Inside a pouch cell, a bundle of bare foil ears is welded under a metal tab, and this joint must be kept from the pouch's metal layer, which is only 0.04 mm of plastic away. Measured outward from the tab's inner end, the ears lap the tab for 5 mm and a plastic sealing collar begins at 7 mm. The tab is 8 mm wide and 0.1 mm thick; the ears are 10 mm wide and up to 0.12 mm thick together. Hot bars at about 185 °C later close the pouch from 9 mm outward. The joint sees up to 4.3 V and sits in carbonate electrolyte for the cell's life. Every 0.1 mm here adds to the cell's thickness. With two joints in each cell, 40,000 are needed a year.

Heat sets the material: the hot bars stop 2 mm from the collar's inner edge, so I choose adhesive polyimide film, which does not melt at 185 °C and resists the electrolyte. A moulded cap would be much thicker than film.

The tape is 8 mm wide, a plain reel width. It runs from the collar to 1 mm beyond the tab's inner end, so the whole weld and the tab's cut end are covered. Two turns of 0.025 mm film make a wall of 0.05 mm. The second turn sticks to the first, and a pinhole in one layer is backed by the other.

The winding is 10.06 x 0.22 mm inside, which takes the 10 mm ears and the thicker of the two bundles with its tab. Outside it is 0.32 mm thick, only 0.1 mm more than the bare joint.

The part in build123d (millimetres):

```python
"""Weld tape, wound about Y, which points outward. The origin is the middle of the winding, 3 mm outward from the tab's inner end."""

from collections import namedtuple
from build123d import *

TAB_T = 0.1
TAB_PITCH = 23
Electrode = namedtuple("Electrode", "count width length foil coat ear_x")
OVERHANG = 1  # of anode over cathode all round, and of separator over anode at its open ends
CATHODE = Electrode(10, 42, 53, 0.012, 0.07, -TAB_PITCH / 2)
ANODE = Electrode(CATHODE.count + 1, CATHODE.width + 2 * OVERHANG, CATHODE.length + 2 * OVERHANG, 0.008, 0.09, TAB_PITCH / 2)
POLES = (CATHODE, ANODE)
EAR_W = 10
TAPE_T, TAPE_R = 0.05, 0.03  # two turns of 0.025 tape, and its inside corners
COVER_L = 8  # weld tape, from the collar to beyond the tab's end
WELD_T = TAB_T + max(kind.count * kind.foil for kind in POLES)
width = EAR_W + 2 * TAPE_R
height = WELD_T
length = COVER_L

with BuildPart() as tape:
    with BuildSketch(Plane.XZ):
        RectangleRounded(width + 2 * TAPE_T, height + 2 * TAPE_T, TAPE_R + TAPE_T)
        RectangleRounded(width, height, TAPE_R, mode=Mode.SUBTRACT)
    extrude(amount=length / 2, both=True)

result = tape.part
```
